An underwater motor's stator core is a bonded stack about 31 mm high, and this is one sheet of it; 258,000 are needed a year. The stack slides over a tube 19.95 mm across with a flat 9.4 mm from the axis, which sets its angle and takes 1.7 N m. Round it turn fourteen magnet poles whose faces lie on a 42.3 mm circle, at up to 8,400 rpm, and resin and water need 1.1 mm between magnets and core. The core carries twelve evenly spaced coils, one centred on the flat's direction, each of thirteen turns of 0.86 mm enamelled wire in two layers. Every slot also gets a 0.25 mm coat of insulation.

Seven pole pairs at 8,400 rpm take the field through 980 cycles a second, so I take thin electrical steel, M270-35A at 0.35 mm, to hold down eddy losses. The quantity pays for a progressive die.

The outside is 40 mm, which leaves 1.15 mm to the magnets. The bore is 20 mm with a flat at 9.45 mm, leaving a thin glue line on the tube.

Twelve teeth, each 3.2 mm wide, carry the coils. The hub is about 2.1 mm wide behind the slots; a tooth's flux splits two ways there, so it needs at least half a tooth, 1.6 mm. Tapered shoes spread the flux at the gap and hold the coils in. The 2 mm slot mouths still pass the wire after coating. Slot corners have a 0.2 mm radius.

CAD program (CadQuery, mm):

```python
"""Lamination."""

import math
import cadquery as cq

TEETH = 12
SHEET_T = 0.35
CORE_D, CORE_BORE, CORE_FLAT = 40, 20, 9.45
TOOTH_W, TOOTH_ROOT = 3.2, 12
SHOE_ROOT, SHOE_TIP, SLOT_MOUTH = 18.7, 18.95, 2
SLOT_R = 0.2


def slot_corners():
    """The slot between the teeth at 0 and 30 degrees, as its corner points, open past the rim."""
    half = math.radians(180 / TEETH)
    slope, mouth = math.tan(half), SLOT_MOUTH / 2 / math.cos(half)
    rim = CORE_D / 2 + SLOT_MOUTH / 4
    side = [(TOOTH_ROOT, TOOTH_W / 2), (SHOE_ROOT, TOOTH_W / 2), (SHOE_TIP, SHOE_TIP * slope - mouth), (rim, rim * slope - mouth)]
    c, s = math.cos(2 * half), math.sin(2 * half)
    other = [(x * c + y * s, x * s - y * c) for x, y in reversed(side)]
    return [(TOOTH_ROOT, TOOTH_ROOT * slope), *side, *other]


def make_core():
    """Hub and teeth."""
    corners = slot_corners()
    profile = cq.Sketch().polygon([*corners, corners[0]]).vertices().fillet(SLOT_R)
    slot = cq.Workplane("XY").placeSketch(profile).extrude(SHEET_T)
    core = cq.Workplane("XY").circle(CORE_D / 2).extrude(SHEET_T)
    for i in range(TEETH):
        core = core.cut(slot.rotate((0, 0, 0), (0, 0, 1), i * 360 / TEETH))
    return core


def keyed_bore(d=CORE_BORE, flat=CORE_FLAT):
    """Round, with the flat that keys it to the tube."""
    y = math.sqrt((d / 2) ** 2 - flat**2)
    return (
        cq.Workplane("XY")
        .moveTo(flat, y)
        .threePointArc((-d / 2, 0), (flat, -y))
        .close()
        .extrude(SHEET_T)
    )


def make_lamination():
    return make_core().cut(keyed_bore())


result = make_lamination()
```
